The operator of a water channel rig sets a lifting plate by hand crank and wants to return to the same height next week. Design the scale that shows it.

It stands on a motor flange that rides with the lifting plate. The flange is 10 mm thick with an M6 thread through it; its top face is the datum. A fixed top plate has an 11 mm hole straight above the thread, and its upper face is where the height is read. That face is 146 mm above the datum at mid-height, and between 71 and 221 mm over the full travel. Marks every 10 mm are enough, and they must survive wet hands and wiping. No load beyond a knock. We build two rigs a year, with one scale each.

Printed marks would wear off under wet hands, so they are cut into the rod: grooves 1 mm wide and 0.4 mm deep in stainless 304. They are turned all round, together with the rod. Grooves milled into one side would span only 3.9 mm, and the thread decides where that side faces once the shoulder is tight, so the marks might face away from the operator.

There are 17 marks, 10 mm apart, from 66 to 226 mm above the shoulder. The middle one, at 146 mm, meets the plate's upper face at mid-height, and the outer ones lie 5 mm beyond the travel. Without figures, the operator would have to count up to 16 of them above the plate, and a slip of one is 10 mm. So each mark has its number engraved above it, 3 mm high and in straight strokes. The numbers run from 1 at the top mark to 17 at the lowest, so that the number at the plate's upper face rises with the lifting plate. They are cut 0.4 mm deep, of which the rod's curve leaves 0.25 mm at their outer edges.

The numbers are engraved last. The rod is first screwed tight into its flange on the rig, the side that faces the operator is marked, and the rod comes out again for engraving. Each rod then stays with its own flange.

The rod is 10 mm thick, which leaves 0.5 mm all round in the hole, so the plate steadies it without rubbing. It is 410 mm long. Below the shoulder is an M6 stud, 9 mm long, for the 10 mm flange. A 2 mm relief behind the thread lets the shoulder seat square.

CAD program (FreeCAD, mm):

```python
"""Gauge rod."""

import FreeCAD as App
import Part
from FreeCAD import Vector

PITCH = {3: 0.5, 4: 0.7, 5: 0.8, 6: 1, 8: 1.25, 10: 1.5, 12: 1.75}
LEAD_IN = 0.5
PLATE_T = 20
TOP_Z = 1126
LIFT_Z = 870
LIFT_TOP = LIFT_Z + PLATE_T
ROD_D = 10
GAUGE_L = 410
GAUGE_STUD = 9
THREAD_RELIEF = 2
GAUGE_PROFILE = [(0, -GAUGE_STUD), (6, -GAUGE_STUD, LEAD_IN), (6, 0), (ROD_D, 0, LEAD_IN), (ROD_D, GAUGE_L, 1), (0, GAUGE_L)]
CASE_TOP = 100
LID_T = 10
YAW_MOTOR_Z = CASE_TOP + LID_T
TICK_Z, TICK_DEPTH = [TOP_Z + PLATE_T - LIFT_TOP - YAW_MOTOR_Z + 10 * i for i in range(-8, 9)], 0.4  # read at the top plate
FIGURE_W, FIGURE_H, STROKE = 1.4, 3, 0.4
FIGURE_X, FIGURE_Z = (0.5, -1.5), 3  # units and tens, which are only ever a 1; height of their middle over the mark
FIGURES = ["abcdef", "bc", "abdeg", "abcdg", "bcfg", "acdfg", "acdefg", "abc", "abcdefg", "abcdfg"]  # strokes of 0 to 9, lettered as on a seven-segment display


def chamfered(profile):
    """A turned profile of (diameter, z, chamfer) as points (radius, 0, z)."""
    plain, points = [Vector(p[0] / 2, 0, p[1]) for p in profile], []
    for k, (p, here) in enumerate(zip(profile, plain)):
        points += [here + (plain[j % len(plain)] - here).normalize() * p[2] for j in (k - 1, k + 1)] if len(p) > 2 else [here]
    return points


def turned(profile):
    points = chamfered(profile)
    half = Part.Face(Part.makePolygon(points + points[:1]))
    return half.revolve(Vector(0, 0, 0), Vector(0, 0, 1), 360)


def thread_relief(d):
    return turned([(d - 1.4 * PITCH[d], 0), (d - 1.4 * PITCH[d], -THREAD_RELIEF), (d + 1, -THREAD_RELIEF), (d + 1, 0)])


def figure(digit):
    """A figure of straight strokes, about its middle."""
    x, y = (FIGURE_W - STROKE) / 2, (FIGURE_H - STROKE) / 2
    places = {"a": (0, y), "b": (x, y / 2), "c": (x, -y / 2), "d": (0, -y), "e": (-x, -y / 2), "f": (-x, y / 2), "g": (0, 0)}
    strokes = []
    for stroke in FIGURES[digit]:
        px, pz = places[stroke]
        w, h = (FIGURE_W, STROKE) if stroke in "adg" else (STROKE, y + STROKE)
        strokes.append(Part.makeBox(w, 2 * TICK_DEPTH, h, Vector(px - w / 2, -ROD_D / 2 - TICK_DEPTH, pz - h / 2)))
    return strokes[0].multiFuse(strokes[1:]).removeSplitter()


rod = turned(GAUGE_PROFILE).cut(thread_relief(6)).removeSplitter()
for z in TICK_Z:
    rod = rod.cut(turned([(ROD_D - 2 * TICK_DEPTH, z - 0.5), (ROD_D + 1, z - 0.5), (ROD_D + 1, z + 0.5), (ROD_D - 2 * TICK_DEPTH, z + 0.5)]))

# the operator's side, marked on the rod at a first fitting
for number, z in enumerate(reversed(TICK_Z), 1):
    for x, digit in zip(FIGURE_X, reversed(str(number))):
        rod = rod.cut(figure(int(digit)).translated(Vector(x, 0, z + FIGURE_Z)))

result = rod
Part.show(result)
```
